The rear housing of a gluing machine needs a lid that covers the rear of a carriage and its motor. The body is 1,980 mm wide, with a 75 mm thick side wall at each end that stays raised for 310 mm from the rear edge. Between the walls a tall moving head comes back to 249 mm from the rear edge and must pass freely. A hose mast stands on the lid, its M6 screws 90 mm either side of the middle, 28 and 142 mm from the rear edge, with frame beams directly below to take its load. Vertical lips will be joined along the front and rear edges. People lean and reach over it. Forty a year.

The lid has to be deep at its ends and shallow between them. It is one U-shaped sheet: 310 mm deep over each 75 mm wall, and 160 mm deep in between, which leaves 89 mm to the head at its rearmost.

It is cut flat from 2 mm DC01 by laser. At 1.98 m it is too long for a small press brake, so the lips are separate strips, welded on and ground flush.

The corners of the outline are rounded to 2 mm, for hands and so that the powder coat covers them. The upper edges are rounded to 0.5 mm all round, once the lips are ground and before the lid is coated. Left square, they would be too sharp for people who lean on the lid, and the coat would be thin there.

Four 6.6 mm holes pass the mast's screws. The sheet is only clamped between the mast's foot and the beams under it, so it needs no stiffening there.

CAD program (CadQuery, mm):

```python
"""Hood top. The rear edge lies at y = 0."""

import cadquery as cq

SIDES = (-1, 1)

CLEAR = {3: 3.4, 4: 4.5, 5: 5.5, 6: 6.6, 8: 9}
WIDTH, DEPTH, WALL = 1980, 1370, 75
HOUSING_DEPTH = 310
HOOD_DEPTH = 160
HOOD_T = 2
OUT_X, REAR_Y = WIDTH / 2, DEPTH / 2
IN_X = OUT_X - WALL
BASE_SCREW_X, BASE_SCREW_YS = 90, (543, 657)

front = cq.Workplane("XY", origin=(0, -HOUSING_DEPTH, -HOOD_T))
notch = front.box(2 * IN_X, HOUSING_DEPTH - HOOD_DEPTH, HOOD_T, centered=(True, False, False))

top = (
    front.box(WIDTH, HOUSING_DEPTH, HOOD_T, centered=(True, False, False))
    .cut(notch)
    .edges("|Z")
    .fillet(2)
    .faces(">Z")
    .edges()
    .fillet(0.5)  # upper edges, rounded once the lips are ground
    .faces(">Z")
    .workplane(origin=(0, 0, 0))
    .pushPoints([(s * BASE_SCREW_X, y - REAR_Y) for s in SIDES for y in BASE_SCREW_YS])
    .hole(CLEAR[6])
)

result = top
```
